Two rails run forward under a pipe crawler's camera and end in a pair of guide rollers that meet the pipe first. Something has to join the rails there and hold the rollers' screws. Datum: the rollers' common axis, midway between the rails.

- Rails: inner faces 50 mm apart, 4 mm thick, 14 mm deep, centred on the axis. They end 7 mm ahead of it.
- Roller screws: M5 on the axis, through each rail.
- Rail screws: M4, 22 mm behind the axis, same height.
- A 7 mm cross tie lies 35 mm behind the axis.
- The camera turns above, down to 10 mm over the axis.
- A joint may strike either roller with 200 N, from ahead or below, 6.7 mm outside the rail's inner face.
- Constantly in sewage; 60 a year.

A round tie with one screw at each end would let the rails twist when a single roller is struck. A block with two threads in each end, 22 mm apart, holds both rails square.

It is 50 mm long, to fill the gap, and 33 mm from front to back: 6 mm ahead of the roller screws and 5 mm behind the rail screws. The height is 12 mm. That hides it behind the 14 mm rails, and its top stays 4 mm below the turning camera.

I leave it solid. It weighs only 50 × 33 × 12 mm³ × 7.9 g/cm³ = 0.16 kg, and hollowing it would be extra work.

Stainless 303 resists sewage less well than 304, but a solid bar can spare a little pitting, and it cuts cleanly, which helps with four blind threads. The long corners are rounded to 2 mm. The profile is milled with the bar standing on end, and each end is then tapped.

The model, in CadQuery:

```python
"""Nose bar. The rollers' axis lies at x = -464, z = 16, midway between the rails at y = 0; forward is -x."""

import cadquery as cq

PITCH = {2: 0.4, 2.5: 0.45, 3: 0.5, 4: 0.7, 5: 0.8, 6: 1, 8: 1.25, 10: 1.5, 12: 1.5}
RAIL_Z = 16
RAIL_FRONT_Y = 25
NOSE_ROLLER_X = -464
RAIL_FRONT = (-442, -429)


def drill(x, s, d, depth):
    """A hole into the bar's end on side `s`, as a solid to cut."""
    end = cq.Plane(origin=(x, s * RAIL_FRONT_Y, RAIL_Z), xDir=(1, 0, 0), normal=(0, s, 0))
    return cq.Workplane(end).circle(d / 2).extrude(-depth)


def tap(x, s, d, depth):
    """Blind threads, with the tap drill's run-out below."""
    return drill(x, s, d, depth).union(drill(x, s, round(d - PITCH[d], 2), depth + 2 * PITCH[d]))


x0, x1 = NOSE_ROLLER_X - 6, RAIL_FRONT[0] + 5
bar = (
    cq.Workplane("XY", origin=((x0 + x1) / 2, 0, RAIL_Z))
    .box(x1 - x0, 2 * RAIL_FRONT_Y, 12)
    .edges("|Y")
    .fillet(2)
)
for s in (-1, 1):
    bar = bar.cut(tap(NOSE_ROLLER_X, s, 5, 8.5))
    bar = bar.cut(tap(RAIL_FRONT[0], s, 4, 9.5))

result = bar
```
